- Carries a laser scanner under a shelf, and lets a fitter level its beam.
- Datum: scanner's vertical axis, on the underside of its case.
- Scanner: case 60 × 60, 0.25 kg, four M4 threads on a 44 × 44 square in its underside.
- Its three plugs point down from the underside, each 10 mm across, at x -13, 0 and 13, y 0.
- Shelf above: underside 42 above the datum, with three M4 levelling screws hanging down at (-42, ±22) and (42, 0).
- Nuts on those screws set the height and need room for a spanner beside the case.
- Dry indoor use, with the jolts of a robot crossing door sills.
- 200 a year.

The load is only 2.5 N, so stiffness and access decide the shape. A laser-cut S235 plate of 5 mm stays flat when nuts clamp it from both sides. At 102 × 64 mm it goes through the deburring drum and is then zinc plated.

Three supports define a plane without rocking. They stand 84 mm apart in x, so one turn of an M4 nut, 0.7 mm, tilts the beam by 0.5° at the single screw. Either screw of the pair is only 43 mm from the line through the other two, so one turn there tilts it by 0.9°. The screws are 12 mm outside the case, which leaves room for a spanner.

The plugs span 36 mm, so a slot of 42 × 16 lets them through with 3 mm spare at each end. All seven screw holes are 4.5 mm. That clearance also lets the plate tilt on its screws without binding.

The model, in CadQuery:

```python
"""Scanner plate; z = 0 on its underside, 5 below the datum on the scanner's case."""

import cadquery as cq

FRAME_T = 5
SCANNER_HOLES = 44
LEVELLERS = [(-42, -22), (-42, 22), (42, 0)]
CLEAR = {3: 3.4, 4: 4.5, 5: 5.5, 6: 6.6, 8: 9}


plate = (
    cq.Workplane("XY")
    .box(102, 64, FRAME_T, centered=(True, True, False))
    .edges("|Z")
    .fillet(6)
)

openings = (
    cq.Workplane("XY")
    .slot2D(42, 16)
    .pushPoints(LEVELLERS)
    .circle(CLEAR[4] / 2)
    .rarray(SCANNER_HOLES, SCANNER_HOLES, 2, 2)
    .circle(CLEAR[4] / 2)
    .extrude(FRAME_T)
)

result = plate.cut(openings)
```
